Under each transformer bay of a packaged substation lies a steel oil tray. This part is its outlet, through which leaked oil runs to the site's collecting tank.

- The tray's floor is 3 mm mild steel with a round hole of 100 mm. Its underside lies 17.5 mm above the underside of the house's base.
- The site's DN100 pipe is joined from below by a coupling for 108 mm outside diameter, which needs about 50 mm of plain length below the base.
- The way is always open, and no step may hold oil back in the tray.
- In the works the base stands 120 mm above the ground; the outlet must not touch it.
- Oil stands at most 0.25 m high, which gives about 2 kPa.
- Outdoors, -45 to +40 °C.
- 80 a year.

The outlet has to join a 100 mm hole to a coupling for 108 mm and never hold oil back. A piece of steel tube, 108 x 4, does both: its bore is 108 - 2 x 4 = 100 mm, the same as the hole. It is sawn square, welded to the underside of the tray and painted with it. Because it starts under the tray's floor and does not pass through it, no lip stands up inside.

The length is 70 mm. Of this, 17.5 mm lies within the base and 52.5 mm stands out below for the coupling. On the works' supports that still leaves 67.5 mm to the ground.

Pressure does not set the wall: 0.002 x 50 / 4 = 0.03 MPa. S235 welds to the tray without special care.

The part in build123d (millimetres):

```python
"""Drain stub. z = 0 is the underside of the tray, and z points down."""

from build123d import *

OIL_DRAIN = (108, 4, 70)
X, Y, Z = Vector(1, 0, 0), Vector(0, 1, 0), Vector(0, 0, 1)
CUT = Mode.SUBTRACT


def prism(sketch, axis, span, mode=Mode.ADD):
    """Extrudes a sketch along X (drawn in y, z), Y (drawn in x, z) or Z (drawn in x, y)."""
    start, end = sorted(span)
    plane = Plane.YZ.offset(start) if axis is X else Plane.XZ.offset(-start) if axis is Y else Plane.XY.offset(start)
    extrude([plane * face for face in sketch.faces()], amount=end - start, dir=axis, mode=mode)


def annulus(bore, outside):
    with BuildSketch() as sketch:
        Circle(outside / 2)
        Circle(bore / 2, mode=CUT)
    return sketch.sketch


with BuildPart() as stub:
    d, wall, length = OIL_DRAIN
    prism(annulus(d - 2 * wall, d), Z, (0, length))

result = stub.part
```
